Thirty-nine of these sheets build the 14 mm core of a small motor's stator, with one front sheet that has 1.2 mm through holes in place of the pegs, so that each stack ends there in the die. Angles count from one of the housing's screws.

- Seat: a 54 mm housing bore.
- M3 screws pass on a 51 mm circle at 0°, 120° and 240°. A 2 mm pin is centred on the 54 mm circle at 180°.
- Twelve teeth at 30°. Each takes a coil 7 mm long and 2 mm thick per flank, over 0.2 mm of insulation, wound in place from the bore.
- Rotor: 28.8 mm, up to 0.2 mm off centre, with at least 0.1 mm still to spare. Its magnets are 5 mm wide and give about 1.05 T.
- A sensor holder keys into one slot opening and must not slip toward the rotor.
- Flux alternates at 303 Hz.
- Peak torque is 1.67 N m on the whole core, 0.04 N m on a sheet.
- Sheets must hold together without added fasteners.
- 195,000 a year.

At 195,000 a year a progressive die pays, and it can form the fastening too. Six pegs of 1.2 mm are half-sheared 0.2 mm out of the sheet. Each is 0.02 mm larger than the pit it enters, so the sheets press together. They sit behind teeth that have no notch or pin.

M270-35A, 0.35 mm thick, keeps eddy losses down at 303 Hz. A 4 mm tooth carries one magnet's flux at 5 × 1.05 / 4 = 1.3 T, which leaves room for the coil's own field.

The screw notches are 3.6 mm wide and 3.3 mm deep, so the yoke is 3.9 mm. They lie behind teeth, where 1.6 mm of steel remains to the slot's corner; behind a slot it would be 0.6 mm.

The bore is 29.6 mm, for a 0.4 mm gap, which leaves 0.2 mm at worst. The shoes are 5.3 mm wide with parallel flanks, so the slot opening widens outward from 2.6 mm at its narrowest. That dovetail holds the sensor key.

The model, in build123d:

```python
"""Lamination. The screw at the brief's 0° lies on +Y here, at TOP."""

import functools
import math
from build123d import *

CORE_D = 54  # seat in the host's housing, js8 in H8
BORE_D = 29.6
SLOT_D = 46.2
TEETH = 12
TOOTH_W = 4
SHOE_W = 5.3
SHOE_BACK = 15.5  # from the axis
ROOT_R = 0.5
SHOE_R = 0.3
TOP = 90  # the tooth at twelve o'clock
NOTCHES, NOTCH_W, NOTCH_PCD = 3, 3.6, 51  # pass the shanks of the host's M3 screws, whose heads bear on its clamp ring
KEY_D = 2  # half a hole for the host's 2 mm pin; also the stacking mark
CORNER_R = 0.3
SHEET = 0.35
PEGS, PEG_D, PEG_H, PEG_PCD = 6, 1.2, 0.2, 49.4  # half-sheared interlocks
PEG_GRIP = 0.02  # a pit has the punch's size and a peg the die's, which is so much larger


def polar(radius, angle, z=0.0):
    return Vector(radius, 0, z).rotate(Axis.Z, angle)


@functools.cache
def core_section(coat=0.0):
    """Yoke, teeth and shoes, with a coat of that thickness in the slots."""
    with BuildSketch() as section:
        Circle(CORE_D / 2)
        Circle(SLOT_D / 2 - coat, mode=Mode.SUBTRACT)
        with PolarLocations(BORE_D / 2 - 1, TEETH):
            Rectangle((SLOT_D - BORE_D) / 2 + 1, TOOTH_W + 2 * coat, align=(Align.MIN, Align.CENTER))
        with PolarLocations(SHOE_BACK + coat, TEETH):
            Rectangle(2, SHOE_W, align=(Align.MAX, Align.CENTER))
        Circle(BORE_D / 2, mode=Mode.SUBTRACT)
        on_circle = lambda r: [v for v in section.vertices() if abs(math.hypot(v.X, v.Y) - r) < 1e-4 and abs(v.Y) > 1e-4]
        fillet(on_circle(SLOT_D / 2 - coat), ROOT_R - coat)
        fillet(on_circle(BORE_D / 2) + on_circle(math.hypot(SHOE_BACK + coat, SHOE_W / 2)), CORNER_R)
        if not coat:
            fillet(on_circle(math.hypot(SHOE_BACK, TOOTH_W / 2)), SHOE_R)
        with PolarLocations((NOTCH_PCD + CORE_D) / 4 + NOTCH_W / 4, NOTCHES, start_angle=TOP):
            SlotCenterToCenter((CORE_D - NOTCH_PCD + NOTCH_W) / 2, NOTCH_W, mode=Mode.SUBTRACT)
    return section.sketch


@functools.cache
def lamination_section():
    with BuildSketch() as section:
        add(core_section())
        with Locations(polar(CORE_D / 2, TOP + 180)):
            Circle(KEY_D / 2, mode=Mode.SUBTRACT)
        corners = [v for v in section.vertices() if math.hypot(v.X, v.Y) > CORE_D / 2 - 1e-4 and abs(v.Y) > 1e-4]
        fillet(corners, CORNER_R)
    return section.sketch


with BuildPart() as lamination:
    extrude(lamination_section(), SHEET)
    with PolarLocations(PEG_PCD / 2, PEGS):
        Cylinder((PEG_D + PEG_GRIP) / 2, SHEET + PEG_H, align=(Align.CENTER, Align.CENTER, Align.MIN))
        Cylinder(PEG_D / 2, PEG_H, align=(Align.CENTER, Align.CENTER, Align.MIN), mode=Mode.SUBTRACT)

result = lamination.part
```
